Each side of a toy drone's camera needs a pivot that the user can also turn with a fingertip. Distances are from the camera's middle, along the tilt axis. The camera's square socket, 2.25 mm wide and 2.7 deep, opens at 11.4 mm. A fixed cheek with a 4.65 mm bore lies from 11.5 to 14.2 mm; the bore is open below, through a mouth 4.2 mm wide at its narrowest. A rubber O-ring, 4.5 mm inside with a 1 mm cord, sits against the cheek's outer face and must be squeezed to hold the tilt with about 8 mN·m. The camera weighs 3 g. Assembly is from outside, with the camera already between its cheeks. Two per craft make 600,000 a year.

The camera's own weight asks little: 3 g at 8 mm from the axis is 0.24 mN·m. The friction of 8 mN·m is there for landings and for a firm feel.

One ABS moulding does three jobs along its length. A 2.2 mm square end, 2.6 long, enters the socket with 0.05 mm left for glue, so knob and camera turn together. A 4.5 mm journal runs in the cheek with 0.15 mm of play, and is 0.3 mm too wide to drop through the mouth. A 7.6 mm knob, 2.6 mm thick, covers the O-ring, which is 6.5 mm across.

The knob starts at 15 mm and leaves 0.8 mm for the 1 mm cord, a squeeze of one fifth. The ring bridges the cheek's mouth, so only about 70% of its round is squeezed. The journal's shoulder meets the camera at 11.4 mm and sets that gap without adjustment. The square's end is chamfered so that it finds its socket blind. The mould parts under the knob, so journal and square form in one side.

The model, in CadQuery:

```python
"""Camera pivot. Drawn along z, with heights as the distances from the camera's middle."""

import cadquery as cq

PLAY = 0.1
LEAD_IN = 0.3
TRUNNION_D, KNOB_D, KNOB_X = 4.5, 7.6, (15, 17.6)
AXLE_X = (7.8, 11.4)
SQUARE = 2.2
SQUARE_L = 2.6

(near, far), neck, knob, shoulder = KNOB_X, TRUNNION_D / 2, KNOB_D / 2, AXLE_X[1]

pivot = (
    cq.Workplane("XZ")
    .polyline([
        (0, shoulder),
        (neck - LEAD_IN / 2, shoulder),
        (neck, shoulder + LEAD_IN),
        (neck, near),
        (knob, near),
        (knob - 0.04, far - 0.5),
        (knob - 0.4, far - PLAY),
        (0, far),
    ])
    .close()
    .revolve(360, (0, 0, 0), (0, 1, 0))
)

square = (
    cq.Workplane("XY", origin=(0, 0, shoulder))
    .rect(SQUARE, SQUARE)
    .extrude(-SQUARE_L)
    .edges("|Z")
    .fillet(0.4)
    .faces("<Z")
    .edges()
    .chamfer(LEAD_IN)
)

result = pivot.union(square)
```
